Design the top plate of a wafer robot's lift carriage. Datum: turn axis, y toward the lift screw.

- On top: a reducer, body 90 mm, flange 115, twelve M4 on a 102 circle.
- At y = 97: a 20 mm screw, its nut below, six M6 on a 47 circle, at 0°, 45°, 135°, 180°, 225° and 315° from x.
- Below: side plates, 12 × 50, at x = ±77.5, with M6 threads at y = ±16 and a 5 mm dowel in the right one's middle.
- Along the 243° line, below: a motor on four M6 pillars, 54.4 and 86.4 out, 42 to each side.
- On that line, above: two buffer blocks, 30 × 20, M6 at 80 and 96 out, 57 to each side. Their 20 mm buffers lie 1 mm above the plate.
- Below: a sensor flag, M3 at (67, 48) and (78, 48).
- Below: the carriage's earth lug, M3 at (30, −55).

Rails face inward at x = ±96. Loads: 2,100 N at the nut, 90 N·m from the arms, 4.2 kN on a buffer. 120 yearly.

Everything that lifts, turns or stops meets in this plate, so its holes must agree with one another. It is milled from 6061-T6 plate, with the reducer's seat bored.

I make it 14 mm thick. That guides the reducer's 90 mm body over 14 mm and gives the nut's M6 screws and the reducer's M4 screws full threads without inserts.

The heads over the side plates and pillars are sunk 7 mm. Two of the pillar screws lie right under the buffers, which pass only 1 mm above the plate, so a standing head would foul them. Under each head 7 mm of metal remains.

Between the rails the outline is 173 mm wide, 9.5 mm clear of each. Beyond them it widens to carry the buffer blocks, with a hollow corner where it passes the rail. On the other side it narrows toward the screw.

The screw passes through a 24 mm hole. One dowel hole fixes the right side plate; the left one finds its place as its screws are tightened.

CAD program (CadQuery, mm):

```python
"""Shelf."""

import math
import cadquery as cq

PITCH = {2.5: 0.45, 3: 0.5, 4: 0.7, 5: 0.8, 6: 1, 8: 1.25}
CLEAR = {2.5: 2.9, 3: 3.4, 4: 4.5, 5: 5.5, 6: 6.6, 8: 9}
CAP_HEAD = {3: 5.5, 4: 7, 5: 8.5, 6: 10, 8: 13}
FIT = 0.02  # a hole is reamed so much under to grip a dowel or bearing, and so much over to take a dowel by hand


def polar(radius, angle, centre=(0, 0)):
    return centre[0] + radius * math.cos(math.radians(angle)), centre[1] + radius * math.sin(math.radians(angle))


def swung(x, y, way, centre=(0, 0)):
    """A point so far along a heading, and so far to its left."""
    return polar(y, way + 90, polar(x, way, centre))


def bolt_circle(d, count, start=0, centre=(0, 0)):
    return [polar(d / 2, start + 360 * k / count, centre) for k in range(count)]


def corners(x, y, centre=(0, 0)):
    return [(centre[0] + i * x, centre[1] + j * y) for i in (-1, 1) for j in (-1, 1)]


BODY = 260
SKIN = 1.5
INNER = BODY / 2 - SKIN
SHELF_EARTH = (30, -55)
UPRIGHT_T = 16
RAIL_SEAT = 1
RAIL_X = INNER - UPRIGHT_T + RAIL_SEAT
BLOCK_H = 30
SCREW_AT = (0, 97)
SCREW_D = 20
NUT_BOLTS = [polar(23.5, a) for a in (0, 45, 135, 180, 225, 315)]
SHELF_T = 14
CHEEK_X = RAIL_X - BLOCK_H
CHEEK_T = 12
CHEEK_BOLTS = corners(CHEEK_X - CHEEK_T / 2, 16)
CHEEK_DOWELS = [(CHEEK_X - CHEEK_T / 2, 0)]  # on the master rail's side; the other cheek finds its place as the screws are tightened
FLAG_BOLTS = [(67, 48), (78, 48)]
REDUCER_25 = dict(circle=102, bolt=4, body=90)
REDUCER_BOLTS = 12
TURN_CENTRES, TURN_WAY = 74.4, 243
TURN_MOTOR_AT = polar(TURN_CENTRES, TURN_WAY)
MOTOR_PLATE_SLOTS = corners(16, 42, (-4, 0))
TURN_PILLARS = [swung(x, y, TURN_WAY, TURN_MOTOR_AT) for x, y in MOTOR_PLATE_SLOTS]
STOP_ARM = 10
STOP_HEAD = (76, 100)
STOP_H = 21
STOP_R = sum(STOP_HEAD) / 2
STOP_BUFFER_L = 40
STOP_BLOCK = (30, 20, STOP_H)
STOP_BLOCK_BOLTS = [(-8, 2), (8, 2)]
STOP_BLOCK_Y = STOP_ARM / 2 + STOP_BUFFER_L + STOP_BLOCK[1] / 2
SHELF = [(CHEEK_X - 2, -23, 5), (CHEEK_X - 2, 52, 5), (28, 116, 8), (-28, 116, 8), (2 - CHEEK_X, 52, 5), (-9 - CHEEK_X, -24, -6),
         *[(*swung(STOP_HEAD[1], y, TURN_WAY), 4) for y in (-62, 62)]]


def tangents(circles):
    """A line wound anticlockwise round circles (x, y, r), hollow where r < 0: each circle with the headings in and out."""
    out = [math.atan2(b[1] - a[1], b[0] - a[0]) + math.asin((a[2] - b[2]) / math.dist(a[:2], b[:2])) for a, b in zip(circles, circles[1:] + circles[:1])]
    return [(c, out[k - 1], out[k - 1] + math.copysign((out[k] - out[k - 1]) * math.copysign(1, c[2]) % math.tau, c[2])) for k, c in enumerate(circles)]


def on_round(circle, heading):
    return circle[0] + circle[2] * math.sin(heading), circle[1] - circle[2] * math.cos(heading)


def outline(circles):
    """The closed outline of that line."""
    arcs = [[on_round(c, h) for h in (a, (a + b) / 2, b)] for c, a, b in tangents(circles)]
    line = cq.Workplane("XY").moveTo(*arcs[0][0])
    for arc, after in zip(arcs, arcs[1:] + arcs[:1]):
        line = line.threePointArc(arc[1], arc[2]).lineTo(*after[0])
    return line.close()


def shifted(points, by):
    return [(x + by[0], y + by[1]) for x, y in points]


STOP_BOLTS = [swung(STOP_R + side * x, side * (STOP_BLOCK_Y + y), TURN_WAY) for side in (1, -1) for x, y in STOP_BLOCK_BOLTS]

unit = REDUCER_25
shelf = outline(SHELF).extrude(SHELF_T)

# The reducer's bore with a lead-in, and the holes from the top
shelf = (
    shelf.faces(">Z").workplane(origin=(0, 0, SHELF_T))
    .cskHole(unit["body"], unit["body"] + 1, 90)
    .pushPoints(bolt_circle(unit["circle"], REDUCER_BOLTS)).hole(unit["bolt"])
    .pushPoints([SCREW_AT]).hole(SCREW_D + 4)
    .pushPoints(shifted(NUT_BOLTS, SCREW_AT)).hole(6)
    .pushPoints(CHEEK_BOLTS + TURN_PILLARS).cboreHole(CLEAR[6], CAP_HEAD[6] + 1, 7)
    .pushPoints(CHEEK_DOWELS).hole(5 + FIT)
    .pushPoints(STOP_BOLTS).hole(CLEAR[6])
    .pushPoints(FLAG_BOLTS).hole(3)
)

# Blind earth thread from below, drilled three pitches deeper
shelf = (
    shelf.copyWorkplane(cq.Workplane("XY"))
    .pushPoints([SHELF_EARTH]).circle(3 / 2).cutBlind(7)
    .pushPoints([SHELF_EARTH]).circle((3 - PITCH[3]) / 2).cutBlind(7 + 3 * PITCH[3])
)

result = shelf
```
